- One side and half the floor of a tipping trailer's bin. It meets its twin on the centre line. Owners assemble it from a flat-packed kit.
- Datum: centre line, mid-length, underside of floor.
- Load: half of 1,800 N. Two halves must hold 180 litres between end panels at 481 ahead and 464 behind.
- Tyres: inner faces at 348 from the centre line, tops 25 below the floor. Stay within 490 of the centre line.
- Axle support joins the floor at ±160 along, 19 and 264 across. On the centre line it has a slot, 8 wide and 43 deep from the floor, which leaves room for a rib.
- End pieces join at ±500 along: floor at 19, 142 and 264 across, side at 105 and 264 up. Under the floor they start 485 from mid-length.
- Tailgate hooks, 22 wide, drop into the rim at 492 along, 420 across, 307 up, with 1 mm of play fore and aft.
- Outdoors; 6,000 a year.

I make both ends alike, so the same piece turned round serves the other side. It is 1.2 mm S235, laser cut and bent on the brake, with the floor's corner rolled, then powder coated.

The side leans out 10 degrees, which gains volume above the tyres. With 307 mm of depth, two halves hold about 215 litres. The 70 mm floor corner lets soil slide out.

At the centre line the sheet turns down 39 mm. Screwed to its twin, this flange becomes a double rib under the floor. It stops 484 mm from mid-length, just clear of the end pieces.

The rim turns out to 438 mm and down 10 mm, which stiffens the long free edge and hides the cut one. Its corners are cut back. Slots of 26 × 11 mm take the tailgate's hooks with 2 mm to spare at each end.

CAD program (CadQuery, mm):

```python
"""Body half. One side and half the floor. Both ends are alike, so one piece serves left and right."""

from math import cos, radians, sin, tan
import cadquery as cq

M6_HOLE = 7
SHEET, SHEET_R = 1.2, 1.5  # gauge and bend radius
END_X, DEPTH, FLOOR_Y, LEAN, CORNER_R = 515, 307, 348, 10, 70
RIM_Y, RIM_LIP, RIM_CORNER = 438, 10, 10
RIM_SLOT_X, RIM_SLOT_Y, RIM_SLOT = 492, 420, (26, 11)  # takes the tailgate's hook throughout its play
SEAM_X, SEAM_DEPTH, SEAM_RELIEF, SEAM_SCREW_Z, SEAM_PITCH = 484, 39, 4, -21, 262  # the front panel and the rear frame cover the seam's reliefs
END_SCREW_X, SIDE_SCREW_Z = 500, (105, 264)
INNER_Y, STAND_Y, OUTER_Y = 19, 142, 264  # screws across the floor
SUPPORT_SCREW_X = 160
SIDES = (1, -1)


def wall_y(z, inset=0):
    """Half the bin's width at height z, inset from its outer face."""
    return FLOOR_Y + z * tan(radians(LEAN)) - inset / cos(radians(LEAN))


def strip(path, radii, t):
    """Sheet of thickness t along a middle line, with these inside radii at its corners."""
    path = [cq.Vector(*p) for p in path]
    stops = [path[0]]  # ends of the flats between the bends
    for a, b, c, r in zip(path, path[1:], path[2:], radii):
        u, v = (a - b).normalized(), (c - b).normalized()
        d = (r + t / 2) / tan(u.getAngle(v) / 2)
        stops += [b + u * d, b + v * d]
    stops.append(path[-1])

    right, left = [], []
    for a, b in zip(stops[::2], stops[1::2]):
        n = (b - a).normalized().cross(cq.Vector(0, 0, 1)) * (t / 2)
        right += [((p + n).x, (p + n).y) for p in (a, b)]
        left += [((p - n).x, (p - n).y) for p in (a, b)]
    left.reverse()

    sheet = cq.Workplane("YZ").moveTo(*right[0]).lineTo(*right[1])
    for start, end in zip(right[2::2], right[3::2]):
        sheet = sheet.tangentArcPoint(start, relative=False).lineTo(*end)
    sheet = sheet.lineTo(*left[0]).lineTo(*left[1])
    for start, end in zip(left[2::2], left[3::2]):
        sheet = sheet.tangentArcPoint(start, relative=False).lineTo(*end)
    return sheet.close()


BODY_PATH = [(SHEET / 2, -SEAM_DEPTH), (SHEET / 2, SHEET / 2), *[(wall_y(z, SHEET / 2), z) for z in (SHEET / 2, DEPTH - SHEET / 2)],
             (RIM_Y - SHEET / 2, DEPTH - SHEET / 2), (RIM_Y - SHEET / 2, DEPTH - RIM_LIP)]
BODY_RADII = [SHEET_R, CORNER_R - SHEET, SHEET_R, SHEET_R]
RIM_END = [(END_X - cut, RIM_Y - SHEET - SHEET_R - RIM_CORNER + cut) for cut in (0, RIM_CORNER)]
SEAM_SCREWS = [(k * SEAM_PITCH, SEAM_SCREW_Z) for k in (-1, 0, 1)]

half = strip(BODY_PATH, BODY_RADII, SHEET).extrude(END_X, both=True)

# the seam stops short of the end pieces under the floor
half = half.cut(
    cq.Workplane("XY")
    .pushPoints([(s * (SEAM_X + END_X) / 2, 0) for s in SIDES])
    .box(END_X - SEAM_X, 2 * SEAM_RELIEF, 3 * SEAM_DEPTH)
)

half = half.cut(
    cq.Workplane("XY", origin=(0, 0, DEPTH - RIM_LIP))
    .pushPoints([(s * RIM_SLOT_X, RIM_SLOT_Y) for s in SIDES])
    .box(*RIM_SLOT, RIM_LIP, centered=(True, True, False))
    .edges("|Z")
    .fillet(1)
)
for s in SIDES:  # the rim's corners are cut back
    half = half.cut(
        cq.Workplane("XY", origin=(0, 0, DEPTH))
        .polyline([(s * x, y) for x, y in [*RIM_END, (END_X - RIM_CORNER, RIM_Y), (END_X, RIM_Y)]])
        .close()
        .extrude(-RIM_LIP)
    )

floor_screws = [(s * END_SCREW_X, y) for s in SIDES for y in (INNER_Y, STAND_Y, OUTER_Y)]
floor_screws += [(s * SUPPORT_SCREW_X, y) for s in SIDES for y in (INNER_Y, OUTER_Y)]
half = half.cut(cq.Workplane("XY").pushPoints(floor_screws).circle(M6_HOLE / 2).extrude(5, both=True))

# the wall's outer face; its z points into the bin
wall = cq.Plane(origin=(0, wall_y(0), 0), xDir=(1, 0, 0), normal=(0, -cos(radians(LEAN)), sin(radians(LEAN))))
wall_screws = [(s * END_SCREW_X, z / cos(radians(LEAN))) for s in SIDES for z in SIDE_SCREW_Z]
half = half.cut(cq.Workplane(wall).pushPoints(wall_screws).circle(M6_HOLE / 2).extrude(5, both=True))

half = half.cut(cq.Workplane("XZ").pushPoints(SEAM_SCREWS).circle(M6_HOLE / 2).extrude(5, both=True))

result = half
```
